Each of a quadcopter's four motors sits on an arm, clamped at its root between two flat plates. All four should be the same part. Rear left corner, mm from the frame's centre, x left, y to the tail:

- Motor axis (86.6, 72.6); M3 holes on circles of 16 to 19.
- M3 screws through the plates at (13, 26), and at (0, 19.6), which the opposite arm, mirrored about x = 0, must share.
- Two ribs between the plates end at (±8, 15.3); a capacitor's slot between them ends at y = 15.
- Stack screws pass at (±15.25, 15.25) through 6 mm holes.
- A foot plugs in from below: an 8 mm hole on the motor axis with a 1.8 wide keyway reaching 7.9 inboard. Its collar fits a hexagonal tip, 12.2 across flats, centred 15 outboard.
- Loads at the motor: 16 N thrust, 100 N knock from the side or below.
- 40,000 a year, for a 15 dollar frame kit.

Two arms must share a screw on the centre line, so they cross in a half lap: each root ends in a tongue of half thickness under or over the other. With both faces chamfered, an arm can be turned over, and one part serves all corners.

The arm is of carbon laminate in epoxy, routed wet from 6 mm sheet with the fibres along and across the shank. Lap, shoulder and holes are cut in one set-up, so they agree. The screws are 14.5 mm apart, so a 100 N side knock puts 8.7 N m / 14.5 mm = 600 N on the shared one. The tongue's edges also bear on the other arm's shoulder and the ribs, with 0.1 mm of play.

The shank is 9.4 mm wide. At its inner end, 55 mm from the motor, thrust gives 16 MPa but a 100 N landing about 100 MPa, and the root sees more: 8.7 N m gives 145 MPa on the 10 mm left beside the hole at (13, 26), and half that moment about 190 MPa along the shoulder, where the tongue is 3 mm thick and 15.6 mm wide. The price points to phenolic laminate, but that breaks at 100 to 150 MPa in bending and would miss the crash load. Carbon laminate breaks at 400 MPa or more. It bears the landing, at a higher price.

The part in CadQuery (millimetres):

```python
"""Arm, drawn as the rear left one: origin on the motor axis at the underside, x outward along the arm, z up.
Chamfered on both faces, so that one arm serves all four corners: turned over, it laps its neighbour."""

import math
import cadquery as cq

ARM_T = 6  # carbon laminate: phenolic would break in a 100 N landing
M3_FITTED = 3.1  # for the two screws that locate each arm
SEAT_LEAD = 0.3  # lead-in of the fitted holes
WHEELBASE, DIAGONAL_ANGLE = 226, 40
MOTOR_X = WHEELBASE / 2 * math.cos(math.radians(DIAGONAL_ANGLE))
MOTOR_Y = WHEELBASE / 2 * math.sin(math.radians(DIAGONAL_ANGLE))
POST_X, POST_Y = 13, 26
LAP_Y = 19.6
ARM_ANGLE = math.atan2(MOTOR_Y - POST_Y, MOTOR_X - POST_X)
SHANK_W, LOBE_W, TIP_X, TIP_FLATS, ARM_CHAMFER = 9.4, 20.4, 15, 12.2, 0.5
HEX_FLATS, HEX_R = 6.4, 0.8
SLOT_W, SLOT_CIRCLES = 3.1, (16, 19)  # motor base, M3 holes 16 to 19 apart
SHAFT_HOLE_D, KEY_W, KEY_L, KEY_BLEND = 8, 1.8, 7, 5
LAP_T, ROOT_R, APEX_R, TONGUE_R = ARM_T / 2, 0.6, 1.3, 1.5
LAP_PLAY = 0.1  # between the roots, and to the ribs
HEEL_Y, APEX_Y, ROOT_TOE = 26, 23.6, (15, 19.2)  # in the body's plan: the shoulder runs from the apex, on the centre line, to the toe
TONGUE_X, TONGUE_Y = 10, 15.4  # the tongue's straight edge, clear of capacitor and stack screws


def on_arm(x, y):
    """A point of the body's plan in the arm's own coordinates."""
    dx, dy = x - MOTOR_X, y - MOTOR_Y
    cos, sin = math.cos(ARM_ANGLE), math.sin(ARM_ANGLE)
    return dx * cos + dy * sin, dy * cos - dx * sin


def hexagon_end(flats, radius):
    """Shoulder and point of a hexagon about the arm's tip."""
    side = flats / math.sqrt(3)
    return [(TIP_X + side / 2, flats / 2, radius), (TIP_X + side, 0, radius)]


ARM_HEAD = [(-14.2, SHANK_W / 2, 11), (-8.8, LOBE_W / 2, 1), (-6, LOBE_W / 2, 1), (0, 7.9, 14), (6.2, LOBE_W / 2, 1),
            (9.3, LOBE_W / 2, 1.2), (12, TIP_FLATS / 2, 4), *hexagon_end(TIP_FLATS, 0.8)]
SHOULDER = [(*ROOT_TOE, ROOT_R), (LAP_PLAY / 2, APEX_Y, APEX_R)]
TONGUE = [(*ROOT_TOE, 5), (TONGUE_X, TONGUE_Y, TONGUE_R), (-TONGUE_X, TONGUE_Y, TONGUE_R),
          (-ROOT_TOE[0], ROOT_TOE[1] - LAP_PLAY, TONGUE_R), (LAP_PLAY / 2, APEX_Y - LAP_PLAY, APEX_R)]
POST_HOLE, LAP_HOLE = on_arm(POST_X, POST_Y), on_arm(0, LAP_Y)


def rounded(corners):
    """A closed outline through corners (x, y, radius)."""
    path = []
    for before, corner, after in zip(corners[-1:] + corners, corners, corners[1:] + corners):
        point, radius = cq.Vector(*corner[:2]), corner[2]
        back, on = ((cq.Vector(*other[:2]) - point).normalized() for other in (before, after))
        leg = radius / math.tan(math.acos(back.dot(on)) / 2)
        path.append((point + back * leg, point + on * leg))
    outline = cq.Workplane("XY").moveTo(path[-1][1].x, path[-1][1].y)
    for start, end in path:
        outline = outline.lineTo(start.x, start.y).tangentArcPoint((end.x, end.y), relative=False)
    return outline.close()


def about_x(half):
    return half + [(x, -y, r) for x, y, r in reversed(half) if y]


def arm_outline(root):
    """The arm in plan, ending in SHOULDER or in TONGUE."""
    corners = [(*on_arm(x, y), radius) for x, y, radius in root + [(LAP_PLAY / 2, HEEL_Y, ROOT_R)]]
    return rounded(about_x(ARM_HEAD) + [(-55, -SHANK_W / 2, 250), *corners, (-80, 6.1, 100), (-52, SHANK_W / 2, 250)])


def teardrop():
    """The motor's centre hole with its keyway for the foot."""
    keyway = cq.Workplane("XY").center(-KEY_L / 2, 0).slot2D(KEY_L + KEY_W, KEY_W).extrude(ARM_T)
    return (
        cq.Workplane("XY").circle(SHAFT_HOLE_D / 2).extrude(ARM_T)
        .union(keyway)
        .edges("|Z")
        .filter(lambda e: -SHAFT_HOLE_D / 2 < e.Center().x < -SHAFT_HOLE_D / 4)
        .fillet(KEY_BLEND)
    )


hexagon = (
    cq.Workplane("XY").center(TIP_X, 0)
    .polygon(6, 2 * HEX_FLATS / math.sqrt(3))
    .extrude(ARM_T)
    .edges("|Z").fillet(HEX_R)
)
motor_slots = (
    cq.Workplane("XY")
    .polarArray(sum(SLOT_CIRCLES) / 4, -45, 360, 4)
    .slot2D((SLOT_CIRCLES[1] - SLOT_CIRCLES[0]) / 2 + SLOT_W, SLOT_W)
    .extrude(ARM_T)
)

arm = (
    arm_outline(SHOULDER).extrude(ARM_T)
    .union(arm_outline(TONGUE).extrude(LAP_T))
    .cut(hexagon)
    .faces("<Z or >Z").edges().chamfer(ARM_CHAMFER)
    .cut(teardrop())
    .cut(motor_slots)
)
for (x, y), top in ((POST_HOLE, ARM_T), (LAP_HOLE, LAP_T)):
    for z, up in ((top, 1), (0, -1)):
        seat = cq.Workplane(cq.Plane(origin=(x, y, z), xDir=(1, 0, 0), normal=(0, 0, up)))
        arm = arm.copyWorkplane(seat).pushPoints([(0, 0)]).cskHole(M3_FITTED, M3_FITTED + 2 * SEAT_LEAD, 90)

result = arm
```
